Rear half of a toy robot's chest, 100,000 a year. Datum: floor under the waist, x left, y back, z up, mm. Screws are 2.3 x 8.

- Front half: meets at y = 0; 4.6 mm bosses end at y = -13 at (±17, 180) and y = -7 at (±17.5, 160.1).
- Shoulder blocks: each hangs by an eye, 7.4 bore, 4 thick, centred on (±17, 180) at y = 0. Their bodies, 7.2 thick, reach back to y = 19 and slope down outwards: the left 23.1 wide at 45°, its lower inner corner at (23.3, 184.1), the right 20.6 wide at 20°, from (-23.5, 179.5).
- Waist: two pillars take screws from behind at (±9, 160.1), joint at y = 17.5. A flange above the floor has its underside at z = 153.8. A 29.6 mm hub turns through the floor.
- Hood: screwed on from behind at y = 24, at (±12, 176) and (±10.8, 183).
- Neck: 6.6 wide, reaching back to y = 3 through the roof at z = 187.3.
- Wires: twelve leads from the legs leave the belt's top at z = 144.5 and come up through the floor behind the hub, in a bundle 4.5 wide at y = 17 to 20. Plugs up to 17.9 x 4.5 pass to the hood at z = 177.

Loads, legs held: 20 N backwards on a fist 88 mm off centre; 50 N forwards on the hood.

Both arms, the hood and the waist meet in this shell, so I let its screw wells do the carrying. It is moulded in ABS with 1.5 mm walls and drawn straight back.

The two upper wells run on 14 mm past the seam. They are about 7.3 mm thick where they pass through the shoulder blocks' eyes. The arms hang on them during assembly, and the same screws then close the chest. A fist load twists a block by 20 x (88 - 17) = 1,420 N mm, so the side walls are cut to fit round the blocks and share it. A fin under each upper well props it from the back wall.

Bars tie the four hood bosses to the upper wells, and the upper two also run up to the roof, so a fall on the hood doesn't bear on the thin back wall alone. Ribs on the floor stop 0.13 mm below the waist's flange at their front ends and, as their draft lifts them, about 0.06 mm below it at the back wall. The hub gets a 30.8 mm opening. The window for the plugs is 18.6 x 6 mm, enough to pass them already wired.

The part in CadQuery (millimetres):

```python
"""Torso back."""

import math
import cadquery as cq

WALL = 1.5
RIB = 1.2
DRAFT = 1.0
FINE_DRAFT = 0.6
PLAY = 0.15
SCREW_L = 8
PILOT = 1.86
SCREW_CLEAR = 2.6
BOSS = 4.6
WELL = 7.0
WELL_BORE = 4.8
SPIGOT = 1.0
WIRE_NOTCH = (4, 15.3)
TOWER_Z = 153.8
ROTOR_R = 14.8
FLOOR_Z, NECK_Z, BACK_Y = 151.7, 187.3, 24
TORSO_SEAM = [(22.5, FLOOR_Z), (29.9, 161), (29.9, 174), (26, NECK_Z)]
BACK = [(18, 15, FLOOR_Z), (6, 23, FLOOR_Z), (26, 16, 162), (16, BACK_Y, 160), (26, 17, 176), (16, BACK_Y, 185), (22, 16, NECK_Z), (12, 22.5, NECK_Z)]
YOKE_SEAM = [(15.5, 194.5), (22, 193.5), (26.5, 186), (24, 174), (14, 176)]
YOKE_BACK = [(16, 10, 194), (21, 10, 193), (24, 14.5, 186), (15, 14.5, 186)]
YOKE_CREST = [(18, 5, 195.8), (22.3, 5, 194.3), (18.5, 9, 195.5), (21.5, 9, 194), (20, 5, 190)]
APRON_Z = 144.8
EYE, TORSO_MEET = (17, 180), -13  # the upper screws' wells pass through the eyes of the shoulder blocks
TORSO_SCREWS = [((s * x, z), y) for s in (1, -1) for (x, z), y in ((EYE, TORSO_MEET), ((17.5, 160.1), -7))]
SPINE_SCREWS = [((s * 9, 160.1), 17.5) for s in (1, -1)]  # from the back into the waist's pillars
HOOD_SCREWS = [(s * x, z) for s in (1, -1) for x, z in ((12, 176), (10.8, 183))]
PLUG_WINDOW = (-9.3, 9.3, 174, 180)  # the harness passes through back and hood with its plugs on
NECK_W, NECK_Y = 6.6, 3
ARM = {1: dict(origin=(32.5, 0, 185.5), tilt=45, block=(-5.5, 17.6)),
       -1: dict(origin=(-34.5, 0, 183.5), tilt=20, block=(-9, 11.6))}
GAP = 0.3
BLOCK_Z = -7.5
BLOCK_BACK = 19


def polar(radius, angle, about=(0, 0)):
    return about[0] + radius * math.cos(math.radians(angle)), about[1] + radius * math.sin(math.radians(angle))


def flipped(points):
    return [(-p[0], *p[1:]) for p in points]


def both(points):
    """Half of an outline or of a set of corners, completed by its mirror image."""
    return [*points, *(p for p in flipped(points)[::-1] if p[0])]


def rectangle(x0, x1, y0, y1):
    return [(x0, y0), (x1, y0), (x1, y1), (x0, y1)]


def dot(a, b):
    return a[0] * b[0] + a[1] * b[1] + a[2] * b[2]


def cross(a, b):
    return a[1] * b[2] - a[2] * b[1], a[2] * b[0] - a[0] * b[2], a[0] * b[1] - a[1] * b[0]


def sewn(polygons):
    faces = [cq.Face.makeFromWires(cq.Wire.makePolygon(p, close=True)) for p in polygons]
    return cq.Solid.makeSolid(cq.Shell.makeShell(faces))


def bodies(solids):
    return cq.Workplane("XY").newObject(list(solids))


def facet_planes(corners):
    """Normal and distance of each facet of the convex body that the corners span."""
    found = {}
    for i, a in enumerate(corners):
        for j, b in enumerate(corners[i + 1:], i + 1):
            for c in corners[j + 1:]:
                n = cross([q - p for p, q in zip(a, b)], [q - p for p, q in zip(a, c)])
                size = math.hypot(*n)
                if size > 1e-6:
                    for m in (tuple(v / size for v in n), tuple(-v / size for v in n)):
                        if all(dot(m, p) < dot(m, a) + 1e-7 for p in corners):
                            found[tuple(round(v, 5) + 0 for v in m)] = (m, dot(m, a))
    return list(found.values())


def polyhedron(planes):
    """The convex body behind all the planes."""
    polygons = []
    for n, d in planes:
        plane = cq.Plane(origin=tuple(d * v for v in n), normal=n)
        ring = [plane.toWorldCoords(p).toTuple() for p in rectangle(-900, 900, -900, 900)]
        for m, e in planes:
            if m is not n:
                past, kept = [dot(m, p) - e for p in ring], []
                for p, q, s, t in zip(ring, ring[1:] + ring[:1], past, past[1:] + past[:1]):
                    if s <= 0:
                        kept.append(p)
                    if s * t < 0:
                        kept.append(tuple(a + (b - a) * s / (s - t) for a, b in zip(p, q)))
                ring = kept
        ring = [p for p, q in zip(ring, ring[1:] + ring[:1]) if math.dist(p, q) > 1e-6]
        if len(ring) > 2:
            polygons.append(ring)
    return sewn(polygons)


def crown(corners, wall=0.0, draft=DRAFT):
    """A faceted dome through the corners that stands, with draft, on the plane y = 0. With wall: the room inside it, or if negative a coat on it."""
    lean = math.radians(draft)
    planes = []
    for n, d in facet_planes(tuple({*corners, *((x, 0, z) for x, _, z in corners)})):
        if n[1] > math.sin(lean):
            planes.append((n, d - wall))
        elif n[1] > -0.5:
            size = math.hypot(n[0], n[2])
            side = (n[0] / size, 0, n[2] / size)
            n = (side[0] * math.cos(lean), math.sin(lean), side[2] * math.cos(lean))
            if all(dot(n, m) < 1 - 1e-10 for m, _ in planes):
                planes.append((n, max(dot(side, p) for p in corners) * math.cos(lean) - wall))
    return polyhedron([*planes, ((0, -1, 0), 1 if wall > 0 else 0)])


def prism(x0, x1, z0, z1, start, end, draft=FINE_DRAFT):
    """A rectangle extruded along y from start to end; it narrows by the draft, or widens if that is negative."""
    x0, x1 = sorted((x0, x1))
    by = abs(end - start) * math.tan(math.radians(draft))
    low = [(x, start, z) for x, z in rectangle(x0, x1, z0, z1)]
    high = [(x, end, z) for x, z in rectangle(x0 + by, x1 - by, z0 + by, z1 - by)]
    return sewn([low, high, *([low[i - 1], low[i], high[i], high[i - 1]] for i in range(4))])


def post(at, start, end, d, draft=FINE_DRAFT):
    """A round post along y, d across at start, which narrows by the draft."""
    length = abs(end - start)
    base, way = cq.Vector(at[0], start, at[1]), cq.Vector(0, math.copysign(1, end - start), 0)
    if not draft:
        return cq.Solid.makeCylinder(d / 2, length, base, way)
    return cq.Solid.makeCone(d / 2, d / 2 - length * math.tan(math.radians(draft)), length, base, way)


def lead_in(at, mouth, d, size):
    """The chamfer at the mouth of a bore."""
    return post(at, mouth, mouth + size, d + 2 * size, 45)


def lozenge(circles, start, end, draft=FINE_DRAFT):
    """The belt line round circles (x, z, radius), extruded along y with draft."""
    ways = [math.degrees(math.atan2(b[1] - a[1], b[0] - a[0]) - math.acos((a[2] - b[2]) / math.dist(a[:2], b[:2]))) for a, b in zip(circles, circles[1:] + circles[:1])]
    rims = []
    for y, less in ((start, 0), (end, abs(end - start) * math.tan(math.radians(draft)))):
        arcs = []
        for c, a, b in zip(circles, ways[-1:] + ways, ways):
            ends = [polar(c[2] - less, a + (b - a) % 360 * f, c) for f in (0, 0.5, 1)]
            arcs.append([cq.Vector(x, y, z) for x, z in ends])
        edges = []
        for p, q in zip(arcs, arcs[1:] + arcs[:1]):
            edges += [cq.Edge.makeThreePointArc(*p), cq.Edge.makeLine(p[2], q[0])]
        rims.append(cq.Wire.assembleEdges(edges))
    return cq.Solid.makeLoft(rims, True)


def pilots(screws, depth=SCREW_L - 0.3):
    return [post(at, meet + 1, meet - depth, PILOT) for at, meet in screws]


def wells(screws, length=70):
    return [post(at, meet - SPIGOT, meet + length, WELL, -FINE_DRAFT) for at, meet in screws]


def well_bores(screws, length=70):
    """The socket that locates the boss, with its lead-in, the hole for the shank and the bore that sinks the head."""
    return [s for at, meet in screws for s in (post(at, meet, meet - 25, BOSS + 2 * PLAY, -FINE_DRAFT), lead_in(at, meet - SPIGOT, BOSS + 2 * PLAY, 0.3),
                                               post(at, meet - 1, meet + 3, SCREW_CLEAR, 0), post(at, meet + WALL, meet + length, WELL_BORE, -FINE_DRAFT))]


def seam(outline):
    return [(x, 0, z) for x, z in outline]


def torso_skin(wall=0.0):
    yoke = seam(YOKE_SEAM) + YOKE_BACK
    return bodies(crown(c, wall) for c in (both(seam(TORSO_SEAM) + BACK), yoke, flipped(yoke))).combine()


def arm_frame(side):
    return cq.Location(ARM[side]["origin"], (0, side * ARM[side]["tilt"], 0))


def in_arm(side, x, y, z=0.0):
    """A point of an arm's frame in the robot's."""
    return (arm_frame(side) * cq.Location((side * x, y, z))).toTuple()[0]


def block_skin(side, grown=0.0):
    corners = [(side * x, y, z) for y in (0, BLOCK_BACK) for x in ARM[side]["block"] for z in (-GAP, BLOCK_Z)]
    return crown(corners, -grown, FINE_DRAFT)


def block_eye(side, grown=0.0):
    """The eye by which a shoulder block hangs on an upper screw's well."""
    x, _, z = in_arm(side, *((-2.8, 0, BLOCK_Z + 0.5) if side > 0 else (-8.3, 0, BLOCK_Z / 2)))
    return lozenge([(side * EYE[0], EYE[1], WELL / 2 + 1.7 + grown), (x, z, 2 + grown)], 0, 2 + grown)


def torso_openings():
    """For the rotor's hub, the neck and the shoulder blocks."""
    hub = cq.Workplane("XY", origin=(0, 0, FLOOR_Z - 1)).circle(ROTOR_R + 0.6).extrude(TOWER_Z - FLOOR_Z + 1.5)
    openings = [hub.val(), prism(-NECK_W / 2 - 0.1, NECK_W / 2 + 0.1, NECK_Z - 3, NECK_Z + 1, 0, NECK_Y + 0.1)]
    for side in (1, -1):
        outside = cq.Workplane("XY").box(17.5, 100, 100).translate((side * 31.25, 0, EYE[1]))
        openings += [block_skin(side, 0.1).moved(arm_frame(side)), block_eye(side, PLAY).intersect(outside.val())]
    return openings


def floor_pads():
    """Ribs on the torso's floor, under the waist's flange."""
    return [prism(s * 11, s * (11 + RIB), FLOOR_Z, TOWER_Z - 0.13, 12, 30, -FINE_DRAFT) for s in (1, -1)]


hood_screws, (half, front) = [(at, BACK_Y) for at in HOOD_SCREWS], WIRE_NOTCH
fins = [prism(s * EYE[0] - RIB / 2, s * EYE[0] + RIB / 2, EYE[1] - WELL / 2 - 1.7, EYE[1] - 2.5, 2 + PLAY, 40, -FINE_DRAFT) for s in (1, -1)]
hood_bosses = [s for x, z in HOOD_SCREWS for s in (lozenge([(x, z, BOSS / 2), (x, NECK_Z if z > EYE[1] else z + 0.2, BOSS / 2)], BACK_Y - SCREW_L - 0.8, BACK_Y, -FINE_DRAFT),
                                                   lozenge([(x, z, 1.4), (math.copysign(EYE[0], x), EYE[1], 1.4)], BACK_Y - SCREW_L - 0.4, BACK_Y, -FINE_DRAFT))]

# The skin hollowed by the room, with the bosses and ribs trimmed to it; the wells stand out past the parting
skin = torso_skin().union(bodies(crown(c) for c in (YOKE_CREST, flipped(YOKE_CREST))))
room = torso_skin(WALL).cut(bodies([*wells(TORSO_SCREWS + SPINE_SCREWS), *fins, *hood_bosses, *floor_pads()]))
stubs = [post(at, meet - SPIGOT, 0, WELL, -FINE_DRAFT) for at, meet in TORSO_SCREWS]
part = skin.cut(room).union(bodies(stubs))
part = part.cut(bodies([*well_bores(TORSO_SCREWS + SPINE_SCREWS), *pilots(hood_screws), *torso_openings()]))

# The leads come up behind the rotor, screened by a tongue, and leave for the hood
tongue = prism(-half - 0.5, half + 0.5, APRON_Z, FLOOR_Z + 1, 21.7, 23)
notch = (
    cq.Workplane("XY", origin=(0, 0, FLOOR_Z - 1))
    .polyline(both([(half - 0.5, 21.6), (half - 0.3, front - 5)]))
    .close()
    .extrude(TOWER_Z - FLOOR_Z + 1.5)
)
window = prism(*PLUG_WINDOW, BACK_Y - 2, BACK_Y + 1, 0)
part = part.union(bodies([tongue])).cut(notch).cut(bodies([window]))

result = part
```
